This is the floor of a wooden butter churn's tub, 1,000 a year. Heights count from the table and radii from the tub's upright axis. The wall is a ring of upright wooden segments, 12 mm thick, with its inner face at radius 85.8 mm at height 25 mm, where the floor's mid-plane lies; it leans inward by 5° going up. Steel hoops draw the ring tight round the floor once it is in place. A groove of the floor's own edge section may be cut into the wall, up to a third of its thickness. The floor carries 100 N from cream and the plunger, whose flat 110 mm disc lands on it. It must seal after an overnight soak, with no metal in the cream, and stand scalding at 90 °C.

The disc has to seal against wood that moves, so it is left free to swell and is wedged in by its edge. It is routed from a 14 mm quarter-sawn spruce board, because spruce swells across the growth rings about half as much as along them.

Both faces are bevelled 20° and meet in a nose of 2 mm radius, 88.8 mm from the axis. The rim thus goes 3 mm into the wall and leaves 9 mm behind it. It is about 5 mm thick where it enters, so the squeeze of the ring drives the bevels tight into the groove. Both faces are alike, and the disc can't go in the wrong way up.

The flat reaches out to 73 mm, so the plunger's disc lands fully even 18 mm off centre. Taken as a 110 mm wide strip spanning 172 mm, the board sees 100 × 172 / 4 / 3,590 mm³ = 1.2 MPa.

The part in OpenSCAD (millimetres):

```openscad
// Bottom. The finished part's origin is on the tub's axis at the floor's
// mid-plane, 25 mm above the table.

$fn = 96;

FOOT_R = 100;
TAPER = 5; // degrees a side
SLOPE = tan(TAPER);
WALL = 12;
BOTTOM_T = 14; // quarter-sawn, so that it swells least
CROZE_Z = 25;
CROZE_DEPTH = 3;
NOSE_R = 2;
RIM_BEVEL = 20; // degrees on each face
BOTTOM_R = FOOT_R - SLOPE * CROZE_Z - WALL + CROZE_DEPTH;
FLOOR_Z = CROZE_Z + BOTTOM_T / 2;

// Half the bottom, at its height in the tub: two bevels meet in a round nose.
module bottom_section() {
    tip = BOTTOM_R - NOSE_R + NOSE_R / sin(RIM_BEVEL);
    heel = tip - BOTTOM_T / 2 / tan(RIM_BEVEL);
    low = FLOOR_Z - BOTTOM_T;
    hull() {
        translate([0, low])
            square([heel, BOTTOM_T]);
        translate([BOTTOM_R - NOSE_R, CROZE_Z])
            circle(r = NOSE_R);
    }
}

module bottom() {
    translate([0, 0, -CROZE_Z])
        rotate_extrude($fn = 360)
            bottom_section();
}

bottom();
```
